Freezer liners stand upside down on a mould whose posts move apart to suit the width. Two rear posts leave a gap behind the liner's step wall, which needs closing.

Widths run from the left post's outer face; heights run down from the liner's floor.
- Left post: flat face from 0 to 152 mm, steel, its top 60 mm down.
- Right post: equal face, set back 0.5 mm. Its outer face moves between 520 and 860 mm and carries a 4.8 mm facing.
- The step wall is 300 mm high.
- The part's top edge helps carry the liner, 300 N at most.
- It must not stick out beyond the right facing by more than 0.5 mm.
- Nothing may snag the liner. The right post must be free to move at every width.
- 20 a year.

A plate fixed to both posts would lock the width, so it is screwed to the left one and slides past the right one across the 0.5 mm set-back. I cut it from 4.76 mm aluminium, 480 x 300 mm, which covers the step wall's full height.

It runs from 45 to 525 mm. With the mould fully closed its end is level with the right facing to 0.3 mm, so it cannot be longer. The price is that above 677 mm the right post's 152 mm face is drawn away from it, which opens a gap of up to 183 mm at 860 mm.

So I ask the right post's designer to widen that face inward by 200 mm, to 352 mm. This takes a steel plate of 200 x 300 mm, as thick as the post's wall, welded flush to the face's inner edge and level with my plate at top and bottom. Its upper 60 mm stand above the post, or the gap would stay open there. The wider face still overlaps my plate by 17 mm at 860 mm, and clears the left post by 15 mm at 520 mm.

Until the post has that face, the gap stays open above 677 mm, and the plate's free end stands alone there. About 5 N bends it back through the 0.5 mm set-back, and on closing it must find the post again. I mill a bevel on the hidden side, 4 mm deep at 20 degrees, to lead it on. The bevel is 11 mm long, so with the wider face 6 mm of the 17 mm overlap stay flat at 860 mm. The model below holds only the plate.

Four countersunk M6 screws hold it, 70 and 130 mm from the datum, with their heads flush with the face that touches the liner.

CAD program (OpenSCAD, mm):

```openscad
// Step plate.
//
// x = 0 lies 80 mm inside the left post's outer face, and x runs toward that face.
// y = 0 is the lower edge, 300 mm below the liner's floor, and z = 0 is the hidden side.

$fn = 96;
eps = 0.01;

T5 = 4.76;
THREAD = 6;
CLEAR = 6.6;
SUNK_HEAD = 2.24;  // ISO 10642, times the thread
FLOOR_Z = 2240;  // the liner's floor and the plate's top edge, above the workshop floor; the holes' z is measured from there too
STEP_PLATE = [480, 300];
STEP_PLATE_X = 35;
STEP_HOLES = [for (x = [-50, 10], z = [1990, 2145]) [x, z]];
STEP_PLATE_Z = FLOOR_Z - STEP_PLATE[1];
STEP_BEVEL = 4;  // leads the free end back onto the right post when a wide mould closes
STEP_BEVEL_ANGLE = 20;
STEP_PLATE_END = STEP_PLATE_X - STEP_PLATE[0];

module sunk_hole(t) {
    r = CLEAR / 2;
    head = SUNK_HEAD * THREAD / 2;
    rotate_extrude()
        polygon([
            [0, -eps], [r, -eps], [r, t - (head - r)],
            [head + eps, t + eps], [0, t + eps]
        ]);
}

module plate(size, t, corner = 3) {
    linear_extrude(t)
        offset(r = corner) offset(delta = -corner)
            square(size);
}

module end_bevel() {
    length = STEP_BEVEL / sin(STEP_BEVEL_ANGLE) + 1;
    translate([STEP_PLATE_END, 0, STEP_BEVEL])
        rotate([0, STEP_BEVEL_ANGLE, 0])
            translate([-length, -eps, -length])
                cube([2 * length, STEP_PLATE[1] + 2 * eps, length]);
}

difference() {
    translate([STEP_PLATE_END, 0, 0])
        plate(STEP_PLATE, T5);
    for (h = STEP_HOLES)
        translate([h[0], h[1] - STEP_PLATE_Z, 0])
            sunk_hole(T5);
    end_bevel();
}
```
